Please do the guide ring that keeps a timing belt on its pulley; one goes on each end of the teeth. The pulley is aluminium 7075, 31.7 mm over the teeth, with a seat at each end 26.07 mm in diameter and 1 mm long. The belt's back stands 1.2 mm above the teeth.

Two fixed posts pass the pulley with their inner sides 19.5 mm from its axis. The ring feels only the belt's edge rubbing, but it must never work loose: the drive reverses several times a second, and warms up in use. It goes on with a small hand press. At two a robot we need 2,400 a year.

The ring has to rise above the belt's back, which runs at 34.1 mm diameter, and stay inside the posts at 39. An outside of 36 gives about 1 mm over the belt and 1.5 mm to the posts.

It is held by its press fit alone. The bore is 26.00 on a 26.07 seat, which stretches the ring by 0.07/26 and puts roughly 72,000 x 0.07 / 26 = 190 MPa in it, well within what 7075 bears. Made of the same alloy as the pulley, it grows with it when warm and keeps its grip; a steel ring would tighten and a plastic one creep.

At 1 mm it fills the seat exactly. A plain ring like this is turned from bar and parted off, then anodised against the belt's rubbing.

A bore 0.07 mm smaller than its seat, with no lead-in, would start askew under the press and shave off the metal that it must grip. So the side that faces the teeth has a chamfer of 0.2 mm x 45 degrees at the bore, which opens its mouth to 26.4 mm and leaves 0.8 mm to grip, and the same at the rim, so that the belt doesn't run in over a sharp edge. The flat between them still reaches 0.75 mm above the belt's back. Both rings go on with this side first, so the one at the other end of the teeth is turned over.

The model, in build123d:

```python
"""Large flange."""

import math
from types import SimpleNamespace as Sizes
from build123d import *

def circle(radius, count, start=0.0, at=(0, 0)):
    """Evenly spaced points on a bolt circle."""
    turns = [math.radians(start + 360 * k / count) for k in range(count)]
    return [(at[0] + radius * math.cos(a), at[1] + radius * math.sin(a)) for a in turns]


CLEAR = {3: 3.4, 4: 4.5, 5: 5.5, 6: 6.6, 8: 9}
PLATE = 4
BASE_Z, J1_Z = 164, 174
OUTER_Z = 222
RIM_Z = 256
MOTOR_200 = Sizes(frame=60, corner=38, flange=6, body=68, encoder=24, pilot=50, pilot_h=3, bolts=circle(35, 4, 45), screw=5,
                  shaft=14, shaft_l=30, shoulder=17, shoulder_h=4, key=(5, 14, 14), end_screw=5, rotor=30)
MOTOR_100 = Sizes(frame=40, corner=26.5, flange=4, body=55, encoder=20, pilot=30, pilot_h=2.5, bolts=circle(23, 4, 45), screw=4,
                  shaft=8, shaft_l=25, shoulder=10, shoulder_h=3, key=(2, 10, 14), end_screw=3, rotor=20)
GEAR_20 = Sizes(flange=86, flange_h=7, body=69, body_h=22.5, output=56, height=25, pilot=54, pilot_h=2, wave=50, wave_h=9, cup_h=15.5,
                hub=22, hub_from=-4, hub_to=14.3, bore=24, bolts=circle(39, 8, 22.5), screw=4, tapped=False,
                out_bolts=circle(20, 8, 22.5), out_screw=5, dowel=(20, 0), seal=(56, 1.5), out_seal=(27, 1.5), washer=(20, 2), motor=MOTOR_200)
GEAR_17 = Sizes(flange=68, flange_h=9.5, body=54, body_h=23.5, output=42, height=26, pilot=48, pilot_h=2, wave=43, wave_h=8, cup_h=17,
                hub=14, hub_from=-8, hub_to=5.3, bore=14, bolts=circle(30.5, 8), screw=3, tapped=True,
                out_bolts=circle(15, 6, 30), out_screw=4, dowel=(15, 0), seal=(50, 1.5), out_seal=(17, 1.5), washer=(12, 1.5), motor=MOTOR_100)
SPIGOT_H = 6
J1_MOTOR_Z = BASE_Z - SPIGOT_H
J2_MOTOR_Z = 242
DECK_Z = 287
U_PLATE_Z = 260
BRAKE_Z = 259
BRAKE_POST_D = 6
LARGE_FLANGE, FLANGE_T = (36, 26, 0.07), 1  # outside, bore, interference
FLANGE_CHAMFER = 0.2  # at bore and rim, on the side that faces the teeth


def lathe_shape(profile):
    return Solid.revolve(Face(Wire.make_polygon([(r, 0, z) for r, z in profile])), 360, Axis.Z)


def turned(profile, points=((0, 0),), mode=Mode.ADD, on=Plane.XY):
    """A profile of (radius, height) revolved about each point."""
    with Locations(*[on.location * Pos(x, y) for x, y in points]):
        add(lathe_shape(profile), mode=mode)


def ring(outer, bore, length):
    with BuildPart() as part:
        turned([(bore / 2, 0), (outer / 2, 0), (outer / 2, length), (bore / 2, length)])
    return part.part


def wave_spacer(gear, motor_gap):
    """(outside, bore, length) between the motor shaft's shoulder and the wave generator."""
    return gear.hub - 2, gear.motor.shaft + 0.1, motor_gap + gear.hub_from - gear.motor.shoulder_h


RINGS = {  # outside, bore, length
    "j1_spacer": wave_spacer(GEAR_20, J1_Z - J1_MOTOR_Z), "j2_spacer": wave_spacer(GEAR_17, J2_MOTOR_Z - OUTER_Z),
    "j1_washer": (GEAR_20.washer[0], CLEAR[5], GEAR_20.washer[1]), "j2_washer": (GEAR_17.washer[0], CLEAR[3], GEAR_17.washer[1]),
    "plate_spacer": (10, CLEAR[4], U_PLATE_Z - RIM_Z), "brake_post": (BRAKE_POST_D, CLEAR[3], DECK_Z - PLATE - BRAKE_Z), "large_flange": (*LARGE_FLANGE[:2], FLANGE_T)}

with BuildPart() as flange:
    add(ring(*RINGS['large_flange']))
    chamfer(flange.edges().group_by(Axis.Z)[0], FLANGE_CHAMFER)  # z = 0 faces the teeth, and goes on first

result = flange.part
```
